Design the piece that carries a 5 inch propeller on a small quadcopter's motor and lets it give way when it hits something. The shaft is 2 mm in diameter and stands 7.25 mm above the motor's 4.5 mm boss. Most propellers have a 4 mm bore; some owners have ones with 5.5 mm, and both must fit. A rubber ring stretched over the propeller holds it down, and needs something to hook onto on both sides.

A struck propeller should tip off its seat and slide back by itself. Thrust is up to 1.6 N, torque up to 19.5 mN m and speed up to 14,600 rpm, so it has to run true. Yearly need: 400.

Running true at 14,600 rpm calls for bore and seats on one axis, so the hub is turned from aluminium bar.

It has a seat at each end: 4 mm diameter and 2.8 mm high on top, 5.5 mm and 2 mm below. The owner turns the hub over to change bore. Each seat is straight for 0.8 mm next to the disc, which centres the propeller, then tapers at 18° a side so that the propeller can tip and find its way back. The small end comes down to 2.7 mm, leaving a 0.35 mm wall round the shaft.

The disc between the seats is 3.2 mm thick and 7.5 mm across, with an 8.5 mm flange under the main propeller. A 1.6 mm cross hole at its mid-height takes two opposed M1.6 x 8 screws. They clamp the shaft, and their heads stand about 4 mm clear of the disc for the ring to hook behind.

CAD program (FreeCAD, mm):

```python
"""Saver hub."""

import math
import FreeCAD as App
import Part
from FreeCAD import Vector

LEAD_IN = 0.3
EDGE = 0.2
SHAFT_D = 2
SAVER_D, SAVER_FLANGE_T = 8.5, 0.6
SAVER_WAIST_D, SAVER_DISC_H = 7.5, 3.2
LOW_SEAT_D, LOW_SEAT_H = 5.5, 2      # for propellers with a 5.5 mm bore, the hub turned over
TOP_SEAT_D, TOP_SEAT_H = 4, 2.8      # for 5 x 3 inch propellers with a 4 mm bore
SEAT_LAND, SEAT_TAPER = 0.8, 18      # the land centres the propeller; over the cone it tips off in a strike, and slides back
LOW_TIP_D, TOP_TIP_D = (d - 2 * (h - SEAT_LAND) * math.tan(math.radians(SEAT_TAPER)) for d, h in ((LOW_SEAT_D, LOW_SEAT_H), (TOP_SEAT_D, TOP_SEAT_H)))
SAVER_BORE = SHAFT_D
SAVER_H = LOW_SEAT_H + SAVER_DISC_H + TOP_SEAT_H
SAVER_SCREW_D = 1.6
SAVER_SCREW_Z = LOW_SEAT_H + SAVER_DISC_H / 2


def turned(outline):
    """A half section, given as (radius, height) corners, drawn on the XZ plane."""
    points = [Vector(r, 0, z) for r, z in outline]
    return Part.Face(Part.makePolygon(points + points[:1]))


disc_top = LOW_SEAT_H + SAVER_DISC_H
flange = disc_top - SAVER_FLANGE_T
section = turned([(SAVER_BORE / 2, LEAD_IN), (SAVER_BORE / 2 + LEAD_IN, 0),
                  (LOW_TIP_D / 2, 0), (LOW_SEAT_D / 2, LOW_SEAT_H - SEAT_LAND), (LOW_SEAT_D / 2, LOW_SEAT_H),
                  (SAVER_WAIST_D / 2, LOW_SEAT_H), (SAVER_WAIST_D / 2, flange), (SAVER_D / 2, flange),
                  (SAVER_D / 2, disc_top - EDGE), (SAVER_D / 2 - EDGE, disc_top),
                  (TOP_SEAT_D / 2, disc_top), (TOP_SEAT_D / 2, disc_top + SEAT_LAND), (TOP_TIP_D / 2, SAVER_H), (SAVER_BORE / 2, SAVER_H)])
hub = section.revolve(Vector(0, 0, 0), Vector(0, 0, 1), 360)
screw = Part.makeCylinder(SAVER_SCREW_D / 2, 2 * SAVER_D, Vector(-SAVER_D, 0, SAVER_SCREW_Z), Vector(1, 0, 0))
hub = hub.cut(screw)

result = hub
Part.show(result)
```
